This sprocket takes the power from a combat robot's drive motor. It sits on a 10 mm shaft with a 3 x 3 key, 16 long, that ends 2 mm from the shaft's end; the shaft reaches 35 mm from the motor's mounting face. An endless ANSI 35 chain of 48 links runs 28.9 mm from that face to a 23-tooth sprocket, 150.7 mm away, and must slow 5,500 rpm to about 2,150. The motor gives 4.4 N m continuously and 6.4 at its current limit, in both directions, with sudden reversals. A 6.35 mm wall stands against the mounting face, and the next chain begins 42 mm from it. Dust gets in, and there is no regular oiling. Two a year.

The speeds and the chain's length both lead to nine teeth: 5,500 x 9/23 = 2,152 rpm. With so few teeth each one meets the chain often, so I turn the blank from prehardened 42CrMo4, mill the teeth and broach the keyway. Nothing then distorts in a later heat treatment.

- The chain pulls 6.4 / 0.0139 = 460 N at the current limit.
- The hub is 17 mm in diameter. The chain's side plates come within 9.4 mm of the axis, so they clear it by 0.9 mm, and about 1.9 mm of metal stays over the keyway's corners.
- The hub is 21.1 mm long. It ends flush with the shaft and covers the whole key, with its longer part towards the motor, where there is room.
- An M3 set screw, a quarter turn from the keyway, holds it along the shaft.

CAD program (build123d, mm):

```python
"""Motor pinion. z = 0 is the middle of the teeth, 28.9 mm from the motor's mounting face, and +z points towards the motor."""

import math
from collections import namedtuple
from build123d import *

THREAD = {3: 0.5, 4: 0.7, 5: 0.8, 6: 1.0, 8: 1.0, 10: 1.0, 16: 1.5, 20: 1.0}  # pitches; M8 and larger are fine
CLEAR = {3: 3.4, 4: 4.5, 5: 5.5, 6: 6.6}
SINK = 2.24  # ISO 10642 head, in diameters
LEAD_IN, BORE_LEAD = 0.4, 0.3  # chamfers of turned corners and of reamed mouths
CHAIN_PITCH = 9.525
TOOTH_W, TOOTH_SEAT = 4.3, 2.6
SMALL_TEETH = 9
SLOT, SLOT_SHORT, SPROCKET_HUB = 15.3, 6.1, 17  # the keyway is cut from -SLOT to 2 x SLOT, past both ends; the hub's length from z = 0 to the shaft's end; its diameter
MOTOR_SHAFT = 10
KEY = 3
PINION_HUB = 15


def polar(radius, degrees, centre=(0, 0)):
    return centre[0] + radius * math.cos(math.radians(degrees)), centre[1] + radius * math.sin(math.radians(degrees))


def outline(*corners):
    """A face inside a taut band laid anticlockwise round circles (x, y, r); a negative r is hollow, none is a sharp corner."""
    corners = [(*c, 0)[:3] for c in corners]
    runs = []
    for a, b in zip(corners, corners[1:] + corners[:1]):
        out = math.degrees(math.atan2(b[1] - a[1], b[0] - a[0]) - math.asin((b[2] - a[2]) / math.dist(a[:2], b[:2]))) - 90
        runs.append((polar(a[2], out, a), polar(b[2], out, b), out))
    edges = []
    for before, c, after in zip(runs[-1:] + runs, corners, runs):
        if c[2]:
            turn = (after[2] - before[2]) % 360 - 360 * (c[2] < 0)
            edges.append(Edge.make_three_point_arc(before[1], polar(c[2], before[2] + turn / 2, c), after[0]))
        edges.append(Edge.make_line(*after[:2]))
    return Face(Wire(edges))


def oblong(x0, x1, y0, y1, r=0):
    return outline((x0 + r, y0 + r, r), (x1 - r, y0 + r, r), (x1 - r, y1 - r, r), (x0 + r, y1 - r, r))


def disc(d, x=0, y=0):
    return Face(Wire.make_circle(d / 2, Plane((x, y, 0))))


def rise(face, z0, z1, mode=Mode.ADD, plane=Plane.XY):
    """Extrudes a sketch from z0 to z1 along the plane's normal."""
    extrude(plane.offset(z0) * face, z1 - z0, dir=plane.z_dir, mode=mode)


def steps(start, *lands, bore=False, edge=LEAD_IN):
    """The (r, z) line of a turned outside or bore, from lands (diameter, end), with each proud corner chamfered."""
    way, line = (1 if bore else -1), []
    for k, (d, end) in enumerate(lands):
        for z, other, along in ((start, k - 1, 1), (end, k + 1, -1)):
            step = way * (lands[other][0] - d) / 2 if 0 <= other < len(lands) else 9
            c = min(edge, step / 2)
            line += [(d / 2 + way * c, z), (d / 2, z + along * c)][::along] if c > 0.05 else [(d / 2, z)]
        start = end
    return line


Turned = namedtuple("Turned", "outside inside", defaults=[None])


def half_section(shape):
    inside = shape.inside or [(0, shape.outside[0][1]), (0, shape.outside[-1][1])]
    return Face(Wire.make_polygon([(r, 0, z) for r, z in shape.outside + inside[::-1]]))


Bore = namedtuple("Bore", "kind at along d depth")
BACK = (0, -1, 0)


def core_of(bore):
    """Diameter and full depth of the drilled hole under a blind thread or seat."""
    if bore.kind == "seat":
        return round(bore.d - 0.2, 1), bore.depth + 0.5
    return round(bore.d - THREAD[bore.d], 1), bore.depth + 2.5 * THREAD[bore.d]


def drill(bores):
    cutters = []
    for b in bores:
        line = [(b.d / 2, 0), (b.d / 2, b.depth), (0, b.depth)]
        if b.kind == "sunk":
            line = [(SINK * b.d / 2, 0), (CLEAR[b.d] / 2, (SINK * b.d - CLEAR[b.d]) / 2), (CLEAR[b.d] / 2, b.depth), (0, b.depth)]
        if b.kind in ("blind", "seat"):
            d, depth = core_of(b)
            line[2:] = [(d / 2, b.depth), (d / 2, depth), (0, depth + 0.3 * d)]
        if b.kind in ("ream", "seat", "lead"):
            line[:1] = [(b.d / 2 + BORE_LEAD, 0), (b.d / 2, BORE_LEAD)]
        section = Face(Wire.make_polygon([(0, 0, 0), *((r, 0, z) for r, z in line)]))
        cutters.append(Plane(b.at, z_dir=b.along) * Solid.revolve(section, 360, Axis.Z))
    if cutters:
        add(cutters, mode=Mode.SUBTRACT)


def pitch_radius(teeth):
    return CHAIN_PITCH / 2 / math.sin(math.pi / teeth)


def tooth_star(teeth):
    """Seats for the chain's bushes, and flanks struck from the next seat; the turned blank tops the teeth."""
    r, half, flank = pitch_radius(teeth), 180 / teeth, CHAIN_PITCH - TOOTH_SEAT
    swing = math.degrees(math.acos(CHAIN_PITCH / 2 / flank))
    edges = []
    for k in range(teeth):
        a = 2 * half * k
        seat, following, chord = polar(r, a), polar(r, a + 2 * half), a + half + 90
        edges.append(Edge.make_three_point_arc(polar(TOOTH_SEAT, a - half - 90, seat), polar(r - TOOTH_SEAT, a), polar(TOOTH_SEAT, chord, seat)))
        edges.append(Edge.make_three_point_arc(*(polar(flank, chord + 180 + swing * f, following) for f in (0, 0.5, 1))))
        edges.append(Edge.make_three_point_arc(*(polar(flank, chord - swing * f, seat) for f in (1, 0.5, 0))))
    return Face(Wire(edges))


def toothed_rim(teeth):
    tip = round(CHAIN_PITCH * (0.6 + 1 / math.tan(math.pi / teeth)), 1) / 2
    return [(tip - 3, -TOOTH_W / 2), (tip, 0.8 - TOOTH_W / 2), (tip, TOOTH_W / 2 - 0.8), (tip - 3, TOOTH_W / 2)]


def hubbed(teeth, hub, end):
    return steps(-SLOT_SHORT, (hub, 0))[:2] + [(hub / 2, -TOOTH_W / 2), *toothed_rim(teeth), (hub / 2, TOOTH_W / 2)] + steps(0, (hub, end))[2:]


MOTOR_PINION = Turned(hubbed(SMALL_TEETH, SPROCKET_HUB, PINION_HUB), steps(-SLOT_SHORT, (MOTOR_SHAFT, PINION_HUB), bore=True))
PINION_SET = Bore("tap", (0, SPROCKET_HUB / 2, PINION_HUB - 5), BACK, 3, SPROCKET_HUB / 2 - 2)
KEYWAY_TO = MOTOR_SHAFT / 2 + 1.4  # DIN 6885, 3 x 3
blank = MOTOR_PINION
teeth = SMALL_TEETH
bores = [PINION_SET]
broached = oblong(0, KEYWAY_TO, -KEY / 2, KEY / 2)

with BuildPart() as piece:
    revolve(half_section(blank), Axis.Z)
    rise(Face(disc(4 * pitch_radius(teeth)).outer_wire(), [tooth_star(teeth).outer_wire()]), -TOOTH_W, TOOTH_W, Mode.SUBTRACT)
    drill(bores)
    if broached:
        rise(broached, -SLOT, 2 * SLOT, Mode.SUBTRACT)

result = piece.part
```
